A small gearmotor hangs under a robot's elbow and drives the forearm's roll by a belt. This piece holds it. The datum is the roll axis, with x pointing back from the elbow axis and z up.

- Above: four spacers end at z = -35, with M3 screws at x -13 and 7, y ±10.
- Gearmotor: axis parallel to x at z = -55.6, front face at x = -23, body 28 mm across and 93 mm long toward +x, round as far as x = 15 and square behind that. Pilot Ø16 x 1.5; M3 threads every 90° on a Ø23 circle, straight up included.
- It must move 1.5 mm up and down to tension the belt, and its screws are reached from the front.
- The pulley's Ø12 hub ends at x = -26; the belt runs at x = -38.
- Belt pull: up to 140 N upward.

Dry indoor air. Make 150 a year.

An upright face for the motor and a level face for the spacers make an L, so one bend in 3 mm DC01 sheet does it. It is laser-cut, bent and painted black.

The belt pulls 13.5 mm in front of the sheet's middle: 140 x 13.5 = 1.9 N m. Beside the motor's slots 12 mm of width is left, and the stress there is about 105 MPa, which mild steel carries.

The pilot and the screws run in upright slots with 1.5 mm of travel each way. I use three of the gearbox's four threads, the lower one and the two at the sides. A head in the top one would reach z = -39.75 at the end of its travel, and the outside of the bend starts at -40.

The bend is 2 mm inside. With the motor at the top of its slots, its body passes 2.1 mm under the level leg. The spacers' screws have cap heads that hang 3 mm under the leg, but they stand to either side of the round gearbox and clear it by about 1 mm. The pilot's slot is 16.2 mm wide and clears the pulley's hub.

The part in OpenSCAD (millimetres):

```openscad
// Motor 4 bracket.

$fn = 96;
eps = 0.01;

CLEARANCE_3 = 3.4;
MOTOR_4_PILOT = 16;
MOTOR_4_SCREW_CIRCLE = 23;
BLOCK_X0 = -26;
BRACKET_T = 3;
BRACKET_R = 2;
BRACKET_HALF = 17.5;
BRACKET_TOP = -35;
BRACKET_BOTTOM = -74;
BRACKET_END = 16;
BRACKET_SCREWS = [for (x = [-13, 7], y = [-10, 10]) [x, y]];
MOTOR_4_Z = -55.6;
// the gearbox slides in slots to tension the roll belt, on a screw below and one at each side
TENSION_4 = 1.5;
GEARBOX_4_ANGLES = [180, 90, 270];

inner = BRACKET_R;
outer = BRACKET_R + BRACKET_T;

function polar(radius, angle, centre = [0, 0]) =
    centre + radius * [cos(angle), sin(angle)];

function arc(radius, from, to, centre, steps = 24) =
    [for (i = [0:steps]) polar(radius, from + (to - from) * i / steps, centre)];

module slot(diameter) {
    hull()
        for (x = [-TENSION_4, TENSION_4])
            translate([x, 0]) circle(d = diameter);
}

// For the gearbox's pilot and screws, about its axis; x is up.
module motor_4_slots() {
    slot(MOTOR_4_PILOT + 0.2);
    for (angle = GEARBOX_4_ANGLES)
        translate(polar(MOTOR_4_SCREW_CIRCLE / 2, angle)) slot(CLEARANCE_3);
}

// The bent plate, in x and z.
module section() {
    bend = [BLOCK_X0 + outer, BRACKET_TOP - outer];
    polygon(concat(
        [[BLOCK_X0, BRACKET_BOTTOM]],
        arc(outer, 180, 90, bend),
        [[BRACKET_END, BRACKET_TOP], [BRACKET_END, BRACKET_TOP - BRACKET_T]],
        arc(inner, 90, 180, bend),
        [[BLOCK_X0 + BRACKET_T, BRACKET_BOTTOM]]
    ));
}

// What rounding takes off a plate's corner, from the centre of the fillet.
module corner_cut() {
    translate([0, 0, -eps])
        linear_extrude(BRACKET_T + 2 * eps)
            difference() {
                square(BRACKET_R + eps);
                circle(BRACKET_R);
            }
}

module bracket() {
    difference() {
        rotate([90, 0, 0])
            linear_extrude(2 * BRACKET_HALF, center = true) section();

        // rounded corners at the free ends of both plates
        for (side = [0, 1])
            mirror([0, side, 0]) {
                translate([BRACKET_END - BRACKET_R, BRACKET_HALF - BRACKET_R, BRACKET_TOP - BRACKET_T])
                    corner_cut();
                translate([BLOCK_X0, BRACKET_HALF - BRACKET_R, BRACKET_BOTTOM + BRACKET_R])
                    rotate([0, 90, 0]) corner_cut();
            }

        translate([BLOCK_X0 - eps, 0, MOTOR_4_Z])
            rotate([0, 90, 0]) rotate(180)
                linear_extrude(BRACKET_T + 2 * eps) motor_4_slots();

        for (p = BRACKET_SCREWS)
            translate([p[0], p[1], BRACKET_TOP - BRACKET_T - eps])
                cylinder(d = CLEARANCE_3, h = BRACKET_T + 2 * eps);
    }
}

bracket();
```
